Background: a compressor and its motor stand on top of a horizontal steel vessel, 610 mm in diameter. Four identical supports carry them, two under each machine, so 240 a year.

Requirements, in mm from the vessel's axis (front is negative):

- Weld to the vessel's top, and give a level seat 405 above the axis.
- Under the compressor, the seat carries a bed plate from -165 to 165.
- Under the motor, it carries two angle rails whose top legs reach inward to -250 and 125. Their down-turned legs have inner faces at -339.5 and 214.5, and hang 90 below the seat.
- Each rail presses down on a support with up to 3.4 kN: the 680 kg motor stands nearer to one support, which takes 79 % of its weight and torque reaction.
- A 22 tube runs along the vessel at 225 behind and 375 above the axis. Its clip takes an M6 bolt 22 below the tube's centre.
- Indoor machine room.

One flat plate can do both jobs, so I cut all four from 15 mm mild steel and weld them across the vessel. The lower edge is a 305 mm radius that fits the shell, from low on the front, over the crown, to the rear edge. This spreads the load along a long weld on the vessel's wall.

Just below the seat the plate runs from -339 to 214, so it fits between the rails' down-turned legs with 0.5 mm at each side. Both top corners have a 15 mm × 45° chamfer: a rolled 100 × 100 × 10 angle has a 12 mm radius in its root, which would hold the rails about 8.6 mm off the seat if the corners were square. The seat is flat from -324 to 199, so each rail's top leg rests on 74 mm of it. The body's front edge stands at -290, and only a nose reaches out to the front rail. Even with 3.4 kN at its tip, 49 mm out, the 100 mm deep root sees 3,400 × 49 / (15 × 100² / 6) = 7 MPa.

The rear edge touches the tube at 214, so the clip's M6 thread goes straight into that edge, 353 above the axis. Every plate gets the hole, which keeps them interchangeable.

CAD program (CadQuery, mm):

```python
"""Saddle, drawn lying flat: x runs to the rear and y up, both from the vessel's axis. SHELL_Z, SADDLE_TOP and LIQUID_Z are heights above the floor."""

import cadquery as cq

CORE = {6: 5}
SHELL_D = 610
SHELL_Z = 685
SADDLE_Y = (-290, 214)
SADDLE_NOSE = -339
SADDLE_TOP = 1090
SADDLE_T = 15
SADDLE_CHAMFER = 15  # clears the 12 mm radius in the rails' roots
RAIL = 100
CLIP_REACH = 11
LIQUID_Z = 1060  # centre of the tube that is clipped to the rear edge
INJECTION_TUBE_D = 22


def clip_thread(x, y, z):
    """M6 in a plate's edge, for a tube clip."""
    edge = cq.Workplane("YZ", origin=(x, y, z))
    thread = edge.circle(6 / 2).extrude(-12)
    core = edge.circle(CORE[6] / 2).extrude(-14)
    return thread.union(core)


(front, back), top = SADDLE_Y, SADDLE_TOP - SHELL_Z

result = (
    cq.Workplane("XY")
    .polyline([(front, 100), (back, 100), (back, top - SADDLE_CHAMFER), (back - SADDLE_CHAMFER, top),
               (SADDLE_NOSE + SADDLE_CHAMFER, top), (SADDLE_NOSE, top - SADDLE_CHAMFER), (SADDLE_NOSE, top - 30), (front, top - RAIL)])
    .close()
    .extrude(SADDLE_T)
    .cut(cq.Workplane("XY").circle(SHELL_D / 2).extrude(SADDLE_T))
    .cut(clip_thread(back, LIQUID_Z - SHELL_Z - INJECTION_TUBE_D / 2 - CLIP_REACH, SADDLE_T / 2))
)
```
